In a robot's elbow, a motor's 8 mm shaft comes through a 4 mm plate and carries a 28 mm pinion, which reaches 8 mm above the plate. The shaft's end needs a flanged ball bearing, 14 mm outside and 4 mm wide, with a flange of 15.6 x 0.8 mm; this part holds it and takes 165 N from the gear teeth. Another plate sweeps past 14 mm above the first. The mating wheel, 68 mm across, has its axis 46 mm from the shaft, and the motor behind the plate is 30 mm across. Screws can only be reached from the motor's side. One piece a year, indoors.

The bearing has to sit over the pinion within 14 mm of height. A small arch does this, milled in one piece from aluminium 6061-T6, 13 mm high, which leaves 1 mm to the sweeping plate.

Its 3.5 mm back holds the bearing in a reamed seat, with the flange against the inner face, so the ring can't push out. Two legs stand 30 mm apart inside, 1 mm clear of the pinion on each side. They lie square to the line between the gears' axes, where the wheel doesn't reach, and nearly in line with the tooth force, so the arch is loaded in its stiff direction.

The legs are tapped M4, 21 mm from the shaft. No screw head then stands under the sweeping plate, and on the other side the heads clear the 15 mm radius of the motor.

The part in OpenSCAD (millimetres):

```openscad
// Elbow bridge. Lies on its back: z = 0 faces the sweeping plate, and the legs' feet at z = 13 stand on the motor's plate. The shaft's axis is z. The legs are tapped, as the back runs close under the sweeping plate.

$fn = 96;

EDGE = 0.3;  // chamfer at both ends of the bearing's seat
GRIP = 0.01;
BRIDGE_BEARING = [14, 4];
BRIDGE_R = 9;
BRIDGE_LEG = 5.5;
ELBOW_BRIDGE_H = 13;
ELBOW_BRIDGE_T = 3.5;
ELBOW_BRIDGE_GAP = 30;
ELBOW_BRIDGE_SCREWS = [[0, -21], [0, 21]];
eps = 0.01;

// Through holes along z.
module holes(d, places) {
    for (p = places)
        translate([p.x, p.y, -eps])
            cylinder(d = d, h = ELBOW_BRIDGE_H + 2 * eps);
}

// Through bores with a lead-in at z = 0 and at top.
module seats(d, places, top) {
    holes(d, places);
    for (p = places) {
        translate([p.x, p.y, top - EDGE])
            cylinder(r1 = d / 2, r2 = d / 2 + EDGE + eps, h = EDGE + eps);
        translate([p.x, p.y, -eps])
            cylinder(r1 = d / 2 + EDGE + eps, r2 = d / 2, h = EDGE + eps);
    }
}

// Two circles, each [place, radius], and their tangents.
module tapered(first, second) {
    hull()
        for (c = [first, second])
            translate(c[0])
                circle(r = c[1]);
}

difference() {
    linear_extrude(ELBOW_BRIDGE_H)
        for (p = ELBOW_BRIDGE_SCREWS)
            tapered([[0, 0], BRIDGE_R], [p, BRIDGE_LEG]);
    translate([-2 * BRIDGE_R, -ELBOW_BRIDGE_GAP / 2, ELBOW_BRIDGE_T])
        cube([4 * BRIDGE_R, ELBOW_BRIDGE_GAP, ELBOW_BRIDGE_H]);
    seats(BRIDGE_BEARING[0] - GRIP, [[0, 0]], ELBOW_BRIDGE_T);
    holes(4, ELBOW_BRIDGE_SCREWS);
}
```
